Insulating ring that holds the copper links between the twelve coils of a servo motor.

Heights from the coil insulators it rests on; x, y from the motor axis, with tooth 1 along x and the others every 30°.
- Coil ends: 0.8 mm wires rising at x 29.5, y 5 and x 38, y −5 mm of every tooth.
- Thirteen links, 0.8 mm thick, with 2.6 mm eyes; all but the tabs are 1.4 mm wide between them. Nine run from an inner end to the outer end three teeth on. One joins the inner ends of teeth 10 to 12. Three tabs lead from the outer ends of teeth 1 to 3 to x 41, y −5 mm.
- Thermistor leads rise between teeth 1 and 2, at 41.5 mm radius.
- Housing bore 91 mm. A potting mandrel fills the 53 mm stator bore.
- A brake begins at 4.5 mm, and resin must cover the links.
- 480 V supply, 155 °C, soldering.
- 20,000 a year.

The links must be kept apart from each other and from the coils below. All thirteen fit in one layer, because the long ones spiral outward side by side without crossing. That keeps the ring to 2 mm, and leaves 2.5 mm below the brake for resin.

Each link lies in a bed 1 mm deep, with 0.2 mm of play at its edges. The copper sinks 0.2 mm below the surface, plastic stands between neighbours, and 1 mm of floor separates them from the coils. The beds also hold the links in position for soldering. The 24 coil ends come up through holes of 1.2 mm, which leave their 0.8 mm wire some play when the ring is lowered over all of them at once.

The outside is 89 mm and the bore 54.5 mm, so the ring clears housing and mandrel. A notch 3 mm wide, open to the rim, lets the thermistor's leads pass. PPS-GF40 withstands the winding's heat and brief soldering.

The part in CadQuery (millimetres):

```python
"""Link carrier."""

from math import cos, radians, sin
import cadquery as cq

BORE = 91
STATOR_BORE = 53
TEETH = 12
TAIL_OUT = (38, -5)
TAIL_IN = (29.5, 5)
CARRIER_T = 2
CARRIER_FLOOR = 1
LINK_W = 1.4
LINK_EYE = 2.6
LEAD_AT = (41, -5)
PTC_W = 3
PTC_NOTCH = 39
TOOTH_STEP = 360 / TEETH


def turn(point, angle):
    a = radians(angle)
    return point[0] * cos(a) - point[1] * sin(a), point[0] * sin(a) + point[1] * cos(a)


def back(z):
    return cq.Workplane("XY", origin=(0, 0, z))


def series_link(grow=0):
    """From a coil's inner end to the outer end of the next coil of its phase."""
    eyes = [TAIL_IN, turn(TAIL_OUT, 3 * TOOTH_STEP)]
    return link(eyes, turn(((TAIL_IN[0] + TAIL_OUT[0]) / 2 + 0.3, 0), 1.5 * TOOTH_STEP), grow)


def star_link(grow=0):
    eyes = [turn(TAIL_IN, k * TOOTH_STEP) for k in range(3)]
    return link(eyes, eyes[1], grow)


def phase_tab(grow=0):
    width = LINK_EYE + grow
    return (
        back(CARRIER_FLOOR)
        .center((TAIL_OUT[0] + LEAD_AT[0]) / 2, LEAD_AT[1])
        .slot2D(LEAD_AT[0] - TAIL_OUT[0] + width, width)
        .extrude(CARRIER_T)
    )


def link(eyes, middle, grow):
    """A curved strip through the middle point, with a round eye at each of the eyes."""
    start, mid, end = [cq.Vector(*p) for p in (eyes[0], middle, eyes[-1])]
    arc = cq.Edge.makeThreePointArc(start, mid, end)
    centre, radius = arc.arcCenter(), arc.radius()
    half = (LINK_W + grow) / 2

    def beside(point, distance):
        p = centre + (point - centre) * ((radius + distance) / radius)
        return p.x, p.y

    strip = (
        back(CARRIER_FLOOR)
        .moveTo(*beside(start, -half))
        .threePointArc(beside(mid, -half), beside(end, -half))
        .lineTo(*beside(end, half))
        .threePointArc(beside(mid, half), beside(start, half))
        .close()
        .extrude(CARRIER_T)
    )
    ends = back(CARRIER_FLOOR).pushPoints(eyes).circle((LINK_EYE + grow) / 2).extrude(CARRIER_T)
    return strip.union(ends)


carrier = cq.Workplane("XY").circle((BORE - 2) / 2).circle((STATOR_BORE + 1.5) / 2).extrude(CARRIER_T)

for kind, teeth in ((phase_tab, range(3)), (series_link, range(TEETH - 3)), (star_link, [TEETH - 3])):
    bed = kind(0.4)
    for k in teeth:
        carrier = carrier.cut(bed.rotate((0, 0, 0), (0, 0, 1), k * TOOTH_STEP))

holes = (
    cq.Workplane("XY")
    .pushPoints([turn(p, k * TOOTH_STEP) for p in (TAIL_IN, TAIL_OUT) for k in range(TEETH)])
    .circle(1.2 / 2)
    .extrude(CARRIER_T)
)
carrier = carrier.cut(holes)

notch = (
    cq.Workplane("XY")
    .center(*turn((BORE / 2, 0), TOOTH_STEP / 2))
    .slot2D(BORE - 2 * PTC_NOTCH, PTC_W, TOOTH_STEP / 2)
    .extrude(CARRIER_T)
)
carrier = carrier.cut(notch)

result = carrier
```
